This plate closes the rear of a planet carrier that turns at 420 rpm with 12 N·m at peak, and takes half of that torque; it also joins the carrier to its own bearing outside and to the motor shaft's bearing inside. Measured in mm rearwards from its face on the carrier's posts, the outer bearing (30 bore, 4 wide) lies at 0.2–4.2 and the inner one (14 outside, 4 wide) at 0.6–4.6, pushed forwards by a 15 N spring, while the motor's disc turns at 5.9. Three 3 mm planet pins at radius 9.75 from 0° enter 2.2 and bring 205 N each, three M2 cap screws come from the rear at radius 11.3 from 60°, and three 1.5 mm spring pins at radius 12.4 from 73° enter 1.8; it runs up to 60 K above room temperature, and 1,500 are made a year.

Two bearings lie one inside the other, so one short plate can carry both. It is turned from 7075, and the inner seat is bored while a collet holds the outer one, which keeps them concentric.

The outer seat is 29.98 mm, a sliding fit. Aluminium grows more than the bearing's steel, and the 0.02 mm of play closes after about 57 K. A press fit would squeeze the thin ring's running play away when hot.

The plate is 5 mm thick and stays 0.9 mm clear of the motor's disc. A 31.6 mm shoulder stops the outer bearing, and a lip of 12.4 mm bore stops the inner one against the spring. The planet pins' holes are blind, so the pins can't walk out to the rear. The spring pins carry the torque into the posts, and the screws only clamp. Their heads lie 0.7 mm deep in 4.2 mm counterbores.

The model, in build123d:

```python
"""First back plate. Z points forwards, and the face on the carrier's posts lies at Z = 31.1."""

import math
from build123d import *

SEAM = 0.2
LEAD_IN = 0.3
PRESS = 0.02
CLEARANCE = {2: 2.4, 2.5: 2.9, 3: 3.4}
CARRIER_BEARING, CARRIER_BEARING_AT = (30, 37, 4), 26.9
ROTOR_BEARING = (8, 14, 4)
FRONT_BEARING_AT = 26.5
ROTOR_LIP_BORE = 12.4
SLIP = 0.02  # play of the outer bearing's thin ring, which slides onto its seat
MODULE_1 = 0.5
SUN_1 = 12
PLANET_1 = 27
ORBIT_1 = MODULE_1 * (SUN_1 + PLANET_1) / 2
WASHER_T = 0.2
END_PLAY = 0.2
CAGE_1 = (3, 6, 7)
ROOM_1 = (31.1, 31.1 + CAGE_1[2] + 2 * WASHER_T + END_PLAY)  # between back plate and carrier
POST_1_SCREW_R = 11.3
BACK_1_START, BACK_1_SHOULDER_D, BACK_1_SCREW_SEAT, BACK_1_HEAD_BORE = 26.1, 31.6, 28.8, 4.2
PIN_1_Z = (28.9, 40.9)
KEY_1, KEY_1_AT, KEY_1_R, KEY_1_ANGLE = (1.5, 5), 29.3, 12.4, 73  # spring pins that carry the back plate's half of the torque into the posts


def polar(r, angle):
    return r * math.cos(math.radians(angle)), r * math.sin(math.radians(angle))


def pattern(r, count, first=0):
    return [polar(r, first + 360 * k / count) for k in range(count)]


PINS_1, POST_1_SCREWS, KEYS_1 = pattern(ORBIT_1, 3), pattern(POST_1_SCREW_R, 3, 60), pattern(KEY_1_R, 3, KEY_1_ANGLE)
FRONT_BEARING_END = FRONT_BEARING_AT + ROTOR_BEARING[2]


def chamfered(points):
    """The corners of a closed half section; a third number on a corner is its chamfer."""
    out = []
    for k, (r, z, *c) in enumerate(points):
        for other in (points[k - 1], points[(k + 1) % len(points)]) if c else ():
            share = c[0] / math.dist((r, z), other[:2])
            out.append((r + (other[0] - r) * share, z + (other[1] - z) * share))
        if not c:
            out.append((r, z))
    return out


def half_section(points):
    with BuildSketch(Plane.XZ) as section:
        with BuildLine():
            Polyline(*chamfered(points), close=True)
        make_face()
    return section.sketch


def holes(places, d, start, end, mouth=0, point=0):
    """Holes from start to end, with a chamfer at the mouth and the drill's point beyond the end."""
    way = math.copysign(1, end - start)
    rim = [(d / 2 + mouth, start), (d / 2, start + way * mouth)] if mouth else [(d / 2, start)]
    with BuildPart() as drill:
        revolve(half_section([(0, start), *rim, (d / 2, end), (0, end + way * point)]), Axis.Z)
    with Locations(*places):
        add(drill.part, mode=Mode.SUBTRACT)


def drill_point(d):
    return d / 2 / math.tan(math.radians(70))


def key_holes(places, key, start, end):
    """Drilled for spring pins."""
    holes(places, key[0], start, end + math.copysign(0.2, end - start), point=drill_point(key[0]))


BACK_1_D = CARRIER_BEARING[0] - SLIP  # the plate takes up this play as it warms, so that the bearing keeps its own
BACK_1_PROFILE = [(ROTOR_BEARING[1] / 2, BACK_1_START, LEAD_IN), (BACK_1_SHOULDER_D / 2, BACK_1_START), (BACK_1_SHOULDER_D / 2, CARRIER_BEARING_AT),
                  (BACK_1_D / 2, CARRIER_BEARING_AT), (BACK_1_D / 2, ROOM_1[0], LEAD_IN), (ROTOR_LIP_BORE / 2, ROOM_1[0]),
                  (ROTOR_LIP_BORE / 2, FRONT_BEARING_END), (ROTOR_BEARING[1] / 2, FRONT_BEARING_END)]

with BuildPart() as plate:
    revolve(half_section(BACK_1_PROFILE), Axis.Z)
    holes(PINS_1, CAGE_1[0] + PRESS, ROOM_1[0], PIN_1_Z[0] - 0.6, mouth=SEAM)
    key_holes(KEYS_1, KEY_1, ROOM_1[0], KEY_1_AT)
    holes(POST_1_SCREWS, CLEARANCE[2], BACK_1_START, ROOM_1[0])
    holes(POST_1_SCREWS, BACK_1_HEAD_BORE, BACK_1_START, BACK_1_SCREW_SEAT)

result = plate.part
```
